- Support for a lift-off lid in the steel deck of a robot, from below, so that the lid lies flush.
- Datum: the deck's middle, x lengthwise, y across.
- Hatch opening: x ±367, y 66 to 250; outer corners R64, inner corners R12.
- Lid: same thickness as the deck, 1 mm smaller all round, about 1.1 kg. Its M3 x 8 countersunk screws stand at x -290, 0 and 290, in rows at y 76 and y 240.
- The deck's wall has its inner faces at x ±381.5 and y 264.5.
- Technicians reach the electronics through the hatch, so keep it as open as you can.
- Load: the lid, and a hand resting on it. Indoors.
- Quantity: 400 a year.

The lid needs a level seat all round and threads at six points. A flat ring under the deck gives both. I cut it by laser in one piece from 3.04 mm DC01 and weld it to the deck; one piece keeps the seat flat and the six threads in place.

The ring reaches 10 mm outward under the deck, for the weld, which still leaves 4.5 mm to the wall. It reaches 18 mm inward under the opening. The lid is 1 mm smaller than the hatch, and the ring's inner edge is broken by 0.3 mm, so the lid rests on 16.7 mm.

The screws stand 10 mm inside the hatch's edge. That leaves 8 mm from their centres to the ring's inner edge, enough metal round an M3 thread, while the clear opening stays 698 x 148 mm.

Hands and forearms pass the ring's inner edge, and the laser leaves it sharp. So I take 0.3 mm off that edge, above and below, before the ring is welded in.

3.04 mm takes six turns of M3, so the ledge is tapped directly and no loose nut can fall among the electronics.

The part in CadQuery (millimetres):

```python
"""Hatch ledge."""

import cadquery as cq

CORNER_X, CORNER_Y = 303, 186
LEDGE_T = 3.04
HATCH_R = 64
HATCH_Y = 66
HATCH_CORNER = 12
LEDGE_OUT, LEDGE_IN = 10, 18
EDGE_BREAK = 0.3  # taken off the inner edge, which hands and forearms pass
LID_SCREWS = [(x, y) for x in (-290, 0, 290) for y in (76, 240)]


def hatch(grow):
    """The hatch's outline, grown all round, as a plate of the ledge's thickness."""
    r = HATCH_R + grow
    low, high = HATCH_Y - grow, CORNER_Y + r
    return (
        cq.Workplane("XY")
        .center(0, (low + high) / 2)
        .rect(2 * (CORNER_X + r), high - low)
        .extrude(LEDGE_T)
        .edges("|Z and >Y")
        .fillet(r)
        .edges("|Z and <Y")
        .fillet(max(HATCH_CORNER + grow, 4))
    )


# The hatch's own outline runs between the ledge's inner and outer edges
inner_edges = cq.selectors.BoxSelector(
    (-CORNER_X - HATCH_R, HATCH_Y, -1),
    (CORNER_X + HATCH_R, CORNER_Y + HATCH_R, LEDGE_T + 1),
    boundingbox=True,
)

ledge = (
    hatch(LEDGE_OUT)
    .cut(hatch(-LEDGE_IN))
    .faces("|Z")
    .edges(inner_edges)
    .chamfer(EDGE_BREAK)
    .faces(">Z")
    .workplane(origin=(0, 0, 0))
    .pushPoints(LID_SCREWS)
    .hole(3)
)

result = ledge
```
